This is the fixed tube of a lifting column, 100 a year. Heights are from its lower end, which stands on a foot with M6 screws at (±40, ±68.5) from the axis; a guide cap, 6 mm thick with a 25 mm skirt inside, takes the same pattern on top. A moving tube of 115 × 118 mm travels 400 mm inside, and its guide shoe rides between heights 195 and 615. The guides must stay 350 mm apart, and the boom comes down to 1,107. The cabinet roof leaves an opening of 130 × 156 mm. An actuator pin with a 16 mm head enters from the front at height 25. Two cables in 22 mm grommets enter on the left at height 75, 45 mm ahead of the axis and 40 behind. A small holder takes two M4 screws at the rear, 44 mm apart, at 869. The tipping moment is 280 N m.

A shoe has to slide along the inside, and both ends need screws in the same places. Both call for one constant section, so the tube is extruded in 6063 and sawn to 1,009 mm. A year's need is about 100 m, one short press run from one die.

The section is 128 × 154 mm with 4 mm walls. Four bosses, 13 mm wide, run along the inside with 5 mm holes, which are only tapped M6 at each end. Bending is no problem: 280 N m on a section modulus of about 100 cm³ gives about 3 MPa. The length leaves 369 mm between shoe and skirt at full lift.

What remains is drilling: a 20 mm hole for the actuator's pin, two of 22 mm for the grommets and two M4 threads through the rear wall. Two shallow grooves run down the front and two down the rear.

The model, in CadQuery:

```python
"""Outer tube, upright about its own axis. z counts from the floor: the lower end is at z = 125, so a height in the brief is z - 125. The front is -y, the left -x."""

import cadquery as cq


def corners_of(u, v):
    return [(a * u, b * v) for a in (1, -1) for b in (1, -1)]


PITCH = {6: 1.0}
TAP_DRILL = {6: 5}

FOOT_Z = (105, 125)
OUTER = (128, 154)
OUTER_TOP = 1134
TUBE_WALL = 4
OUTER_PORTS = corners_of(40, 68.5)
PORT_BOSS = 13
COLUMN_GROOVE = 15
CAP_THICK = 6
CLEVIS_PIN = 25
PIN_HOLE = 20
HOLDER, HOLDER_Z = (56, 52, 12), 1000  # of the patient's hand stop, behind the column
TRUNK_HOLE, LIFT_HOLE, GROMMET_BORE = (-45, 200), (40, 200), 18  # in the outer tube's left wall
COLUMN_THREAD = 30 - 12 + 2 * PITCH[6]  # screw length less grip, and two pitches
COLUMN_CAP_THREAD = 20 - CAP_THICK + 2 * PITCH[6]

LENGTH = OUTER_TOP - FOOT_Z[1]
lower_end = cq.Workplane("XY", origin=(0, 0, FOOT_Z[1]))


def column_room():
    """The outer tube's hollow between its screw ports."""
    port_x, port_y = OUTER_PORTS[0]
    bosses = (
        lower_end.pushPoints([(x, 1.1 * y) for x, y in OUTER_PORTS])
        .slot2D(0.2 * port_y + PORT_BOSS, PORT_BOSS, 90)
        .extrude(LENGTH)
    )
    return (
        lower_end.rect(OUTER[0] - 2 * TUBE_WALL, OUTER[1] - 2 * TUBE_WALL)
        .extrude(LENGTH)
        .edges("|Z")
        .fillet(3)
        .cut(bosses)
        .edges("|Z")
        .filter(lambda e: abs(abs(e.Center().x) - port_x) < PORT_BOSS and abs(e.Center().y) > port_y + 1)
        .fillet(2)
    )


tube = lower_end.rect(*OUTER).extrude(LENGTH).edges("|Z").fillet(7)
tube = tube.cut(
    lower_end.pushPoints(corners_of(COLUMN_GROOVE, OUTER[1] / 2 + 0.6)).circle(3 / 2).extrude(LENGTH)
)
tube = tube.cut(column_room())

# screw ports, tapped at both ends
tube = tube.cut(lower_end.pushPoints(OUTER_PORTS).circle(TAP_DRILL[6] / 2).extrude(LENGTH))
tube = tube.cut(lower_end.pushPoints(OUTER_PORTS).circle(6 / 2).extrude(COLUMN_THREAD))
tube = tube.cut(
    cq.Workplane("XY", origin=(0, 0, OUTER_TOP))
    .pushPoints(OUTER_PORTS)
    .circle(6 / 2)
    .extrude(-COLUMN_CAP_THREAD)
)

# cable holes in the left wall
tube = tube.cut(
    cq.Workplane("YZ", origin=(-OUTER[0] / 2, 0, 0))
    .pushPoints([TRUNK_HOLE, LIFT_HOLE])
    .circle((GROMMET_BORE + 4) / 2)
    .extrude(TUBE_WALL)
)

# way in for the lower pin
tube = tube.cut(
    cq.Workplane("XZ", origin=(0, TUBE_WALL - OUTER[1] / 2, 0))
    .center(0, FOOT_Z[1] + CLEVIS_PIN)
    .circle(PIN_HOLE / 2)
    .extrude(TUBE_WALL)
)

# tapped holes for the holder, through the back wall
tube = tube.cut(
    cq.Workplane("XZ", origin=(0, OUTER[1] / 2, 0))
    .pushPoints([(x, HOLDER_Z - HOLDER[2] / 2) for x in (-22, 22)])
    .circle(4 / 2)
    .extrude(TUBE_WALL)
)

result = tube
```
